The rotor core of a ten-pole servo motor is a 70 mm stack, and this is its sheet. At 6,000 motors we need about 840,000 a year if the sheet is 0.5 mm thick.

Take the shaft axis as datum, with the key at 90°. The shaft seat is 50.00 mm. The key is 14 mm wide, stands up to radius 28.5 and bears on 42 mm of straight flank, 4 mm high. Peak torque is 85.9 N m at up to 1500 r/min.

Two rows of ten magnets lie round the core. Each magnet has a flat underside 30 mm wide, 52 mm from the axis, and must be placed sideways for bonding. The stator has twelve teeth, so the rotor cogs every 6°; the two rows must stand 3° apart to cancel this. Balancing putty has to go into the core's front face, between radius 29 and 39.5.

One sheet can make both magnet rows. Its ten flats are set 1.5° off the keyway, so a sheet turned over about the keyway stands 3° from one that is not. This saves a second die.

Each flat is 30.2 mm wide. Ridges 0.8 mm high between the flats place the magnets while the adhesive cures.

The bore is 50.06 mm and the keyway 14.06 mm, so the sheets slide onto the shaft. At peak torque the key presses with 85,900/25 = 3440 N, which is 3440/(42 × 4) = 20 MPa on the stack.

Four 6 mm holes at radius 36 take the putty. They lie at 45° to the keyway, so they still line up when the sheet is turned over.

The sheet is 0.5 mm M400-50A, stamped in a progressive die. Bore, keyway and rim are cut at one station, which keeps the flats true to the shaft.

The model, in CadQuery:

```python
"""Rotor lamination."""

import math
import cadquery as cq

CORE_SEAT_D = 50
KEY_W = 14
LAMINATION = 0.5
POLES = 10
STAGGER = 3
CORE_FLAT = 52
MAGNET_W = 30
CORE_HOLE_D, CORE_HOLE_R = 6, 36


def polar(r, angle):
    return r * math.cos(math.radians(angle)), r * math.sin(math.radians(angle))


def four(r, angle):
    """Four places, a quarter turn apart."""
    return [polar(r, angle + 90 * k) for k in range(4)]


def pole_angles():
    """The poles lie half a stagger off the keyway: the rear half of the stack is turned over, which staggers the two rows."""
    return [90 + STAGGER / 2 + k * 360 / POLES for k in range(POLES)]


def rotor_rim():
    """Ten flats, with a ridge between each two that places the magnets."""
    half, top = MAGNET_W / 2 + 0.1, CORE_FLAT + 0.8
    flat = [(top, -half - 0.4), (CORE_FLAT, -half), (CORE_FLAT, half), (top, half + 0.4)]
    return [
        polar(math.hypot(x, y), angle + math.degrees(math.atan2(y, x)))
        for angle in pole_angles()
        for x, y in flat
    ]


CORE_BORE, KEYWAY_W, KEYWAY_TO = CORE_SEAT_D + 0.06, KEY_W + 0.06, CORE_SEAT_D / 2 + 3.8
CORE_HOLES = four(CORE_HOLE_R, 45)

lamination = (
    cq.Workplane("XY")
    .polyline(rotor_rim())
    .close()
    .extrude(LAMINATION)
    .moveTo(0, 0)
    .circle(CORE_BORE / 2)
    .cutBlind(LAMINATION)
    .moveTo(0, KEYWAY_TO / 2)
    .rect(KEYWAY_W, KEYWAY_TO)
    .cutBlind(LAMINATION)
    .pushPoints(CORE_HOLES)
    .circle(CORE_HOLE_D / 2)
    .cutBlind(LAMINATION)
)

result = lamination
```
